Each of a drone's four rotors turns on a short shaft, so 400 are needed a year. It must hold the rotor against 55 N of upward thrust and centre the propeller's hub, which has a 10.05 mm bore. Measured down from the top face of the rotor's disc, the shaft passes the 6 mm disc (7.97 mm bore, pressed on), a 1 mm shim, a 688 bearing from 7 to 12 mm, a second one from 47.5 to 52.5 mm, and another 1 mm shim. Both bearings have an 8 mm bore and their outer rings are fixed. A standard 6 mm E-clip, 0.7 mm thick, must retain the rotor with a little end play. The drive torque goes straight from disc to hub. Rain and damp air reach the shaft, and every gram counts.

The bearings and the press fit need an accurate 8 mm diameter, so the shaft is turned from 303 stainless and ground. It is passivated against the damp.

A 10 mm head, 2.5 mm high, does two jobs: the disc pulls up against its underside, and its rim centres the hub. At the other end a groove, 6 mm in diameter and 0.75 mm wide, takes the E-clip. It starts 0.15 mm below the last shim, and the clip has another 0.05 mm of play in the groove, so the rotor's end play is 0.2 mm. Thrust puts only 55/28.3 = 1.9 MPa on the groove's section.

No torque passes through the shaft, so I drill it 5.5 mm from the head, 50 mm deep. Over that length it keeps 78% of its bending stiffness with 53% of its weight, and thrust puts 2.1 MPa on it. The hole ends about 6 mm above the groove, where the metal must be solid.

CAD program (CadQuery, mm):

```python
"""Motor shaft. Z points up; the top face of the rotor's disc lies at z = 7 (BELL_TOP), the second bearing's lower face at z = -45.5 (BASE_BOTTOM)."""

import cadquery as cq

SHAFT_D = 8
SHIM_T = 1
CLIP_D = 6
CLIP_T = 0.7
BASE_BOTTOM = -45.5
SHAFT_END = -49.5
SHAFT_HEAD_D = 10
SHAFT_HEAD_H = 2.5
BELL_TOP = 7

END_PLAY = 0.15  # between last shim and groove; the clip's 0.05 mm of play in the groove adds to it
CLIP_Z = BASE_BOTTOM - SHIM_T - END_PLAY - 0.05
SHAFT = [(SHAFT_HEAD_D / 2 - 0.5, BELL_TOP + SHAFT_HEAD_H), (SHAFT_HEAD_D / 2, BELL_TOP + SHAFT_HEAD_H - 0.5), (SHAFT_HEAD_D / 2, BELL_TOP), (SHAFT_D / 2, BELL_TOP), (SHAFT_D / 2, CLIP_Z + 0.05),
         (CLIP_D / 2, CLIP_Z + 0.05), (CLIP_D / 2, CLIP_Z - CLIP_T), (SHAFT_D / 2, CLIP_Z - CLIP_T), (SHAFT_D / 2, SHAFT_END + 0.5), (SHAFT_D / 2 - 0.5, SHAFT_END)]
SHAFT_HOLLOW = (5.5, 50)

blank = (
    cq.Workplane("XZ")
    .polyline([*SHAFT, (0, SHAFT[-1][1]), (0, SHAFT[0][1])])
    .close()
    .revolve(360, (0, 0), (0, 1))
)
shaft = blank.faces(">Z").workplane(origin=(0, 0, 0)).hole(*SHAFT_HOLLOW)

result = shaft
```
